- Keeps the rotors' wash off the barometer on a toy quadcopter's control board, as gusts would read as changes of height.
- Datum: the board's upper face is z = 0; x from the centre plane, y rearward.
- Barometer: 1 mm high, at (5.8, −6.6). It must still feel the outside pressure. A foam pad will sit over it.
- Board screws: 1.7 mm, at (±12.3, −24.3), heads 3.2 mm across.
- Board edges: x = ±14.9, front at y = −27.
- Aerial: 1.3 mm wire rising at (−3.5, −25.2).
- Space above: free to z = 7.
- Load: its own weight in a hard landing. 30,000 a year.

The two front screws are there anyway, so the cover borrows them and adds no fasteners. Two ears, 1.1 mm thick, reach out to them from an open box.

The box is 21 mm wide, which just clears the screw heads, and runs from y = −22.9 to −2. Its front wall stays 1.6 mm behind the aerial. At 4.1 mm high it leaves 3 mm inside, enough for the sensor and a foam pad that it squeezes.

A single 1.2 mm hole in the roof, straight above the barometer, lets the pressure in. It is small, and with foam behind it a gust is slowed before it reaches the sensor.

ABS suits a piece that carries nothing. The box is drafted inside and out and parts at its rim, so the mould needs no slides.

The part in OpenSCAD (millimetres):

```openscad
// Sensor cover. Keeps rotor wash off the barometer; it stands on z = 0.

$fn = 96;
eps = 0.01;

WALL = 1.1;
DRAFT = 0.8;
CLEAR_D = 1.9;
BOARD_HOLES = [for (y = [-24.3, 12.3], x = [-12.3, 12.3]) [x, y]];
SHIELD_W = 21;
SHIELD_Y = [-22.9, -2];
SHIELD_H = 4.1;
FOAM_AT = [5.8, -6.6];

x = BOARD_HOLES[1][0];
y = BOARD_HOLES[1][1];
half = SHIELD_W / 2;

// A rectangle between two corners, with its corners rounded.
module oblong(x0, x1, y0, y1, r) {
    offset(r = r) offset(delta = -r)
        translate([x0, y0]) square([x1 - x0, y1 - y0]);
}

// A rounded block that narrows upwards by DRAFT; its size holds at z = 0,
// and it can run on below that.
module drafted(x0, x1, y0, y1, r, h, below = 0) {
    hull()
        for (cx = [x0 + r, x1 - r], cy = [y0 + r, y1 - r])
            translate([cx, cy, -below])
                cylinder(h = h + below, r1 = r + below * tan(DRAFT), r2 = r - h * tan(DRAFT));
}

module both() {
    children();
    mirror([1, 0, 0]) children();
}

difference() {
    union() {
        both()
            linear_extrude(WALL)
                oblong(half - 2, x + 2.2, y - 2.2, y + 4.4, r = 1.2);
        drafted(-half, half, SHIELD_Y[0], SHIELD_Y[1], r = 1.4, h = SHIELD_H);
    }
    drafted(WALL - half, half - WALL, SHIELD_Y[0] + WALL, SHIELD_Y[1] - WALL,
            r = 0.5, h = SHIELD_H - WALL, below = eps);
    both()
        translate([x, y, -eps]) cylinder(h = WALL + 2 * eps, d = CLEAR_D);
    // the barometer breathes here
    translate([FOAM_AT[0], FOAM_AT[1], SHIELD_H - WALL - eps])
        cylinder(h = WALL + 2 * eps, d = 1.2);
}
```
